One plate on each side of a small robot chair holds a gear motor against the wooden side and carries a roller that stops the chair tipping backwards. Datum: wheel axle, 50 above the ground; u to the rear, v up.
- Gearhead face against the plate: boss 12 across on the axle, M3 threads 7.5 deep on an 18 radius about (0, 20), at 90, 210 and 330 degrees.
- Wood to fix to: a floor edge from v -15 to -3, and the wall above it. For the gearhead the floor is cut away within 18 of u = 0, and the wall within 25, up to v 45.
- The tyre runs 7 outside the wood.
- Bought roller, 20 across, on an M3 bolt. It must touch the ground before the chair leans 8 degrees. It must also reach at least 20 further back than a case that ends at u 74.
- One roller may take 120 N.
- Dry rooms; 60 a year, left and right.

Only 7 mm lies between wood and tyre, and screw heads must fit in it too. A 2 mm steel plate with 2.4 mm heads leaves 2.6 mm.

The roller sits at (95, -30), 10 mm off the ground. It touches at a lean of 6.1 degrees and reaches u 105, 31 mm past the case. It hangs on a tail cut in one piece with the plate. The tail is loaded edge-on, where thin sheet is stiff. At its 30 mm root, 120 N × 60 mm / (2 × 30² / 6) = 24 MPa, far below the steel's 235 MPa.

Four 3.4 mm holes at u ±28 hit solid wood: two at v -9, the middle of the floor's edge, and two at v 49 in the wall. A 12.3 mm hole centres the gearhead on its boss.

The plate is flat with plain holes, so the same piece fits either side as it stands. It is laser cut with R5 corners, tumbled to take off the burr, and zinc plated.

The model, in build123d:

```python
"""Motor plate."""

import math
from build123d import *

PLY = 12
CLEARANCE = 35
FLOOR_MID = CLEARANCE + PLY / 2
TYRE_D = 100
AXLE_Y, AXLE_Z = 215, TYRE_D / 2
SHAFT_OFFSET = 20
BUSH_D = 12
FACE_SCREWS = [(18 * math.cos(math.radians(a)), SHAFT_OFFSET + 18 * math.sin(math.radians(a))) for a in (90, 210, 330)]
PLATE_THICK, PLATE_WIDTH, PLATE_LOW, PLATE_HIGH, PLATE_CORNER = 2, 70, -15, 56, 5
PLATE_SCREWS = [(s * 28, v) for s in (-1, 1) for v in (FLOOR_MID - AXLE_Z, 49)]
PLATE_HOLE, PLATE_PILOT = 3.4, BUSH_D + 0.3
TIP_Y = 310
TIP_GAP = 10
TIP_D = 20
TAIL_ROOT = 30
TAIL_END = 7
TIP_Z = TIP_GAP + TIP_D / 2

half, (u, v) = PLATE_WIDTH / 2, (TIP_Y - AXLE_Y, TIP_Z - AXLE_Z)
with BuildPart() as plate:
    with BuildSketch() as outline:
        Polygon((-half, PLATE_LOW), (half, PLATE_LOW), (u - 4, v - TAIL_END), (u + TAIL_END, v - TAIL_END), (u + TAIL_END, v + TAIL_END),
                (half, PLATE_LOW + TAIL_ROOT), (half, PLATE_HIGH), (-half, PLATE_HIGH), align=None)
        fillet(outline.vertices(), PLATE_CORNER)
        Circle(PLATE_PILOT / 2, mode=Mode.SUBTRACT)
        with Locations(PLATE_SCREWS + FACE_SCREWS + [(u, v)]):
            Circle(PLATE_HOLE / 2, mode=Mode.SUBTRACT)
    extrude(amount=PLATE_THICK)

result = plate.part
```
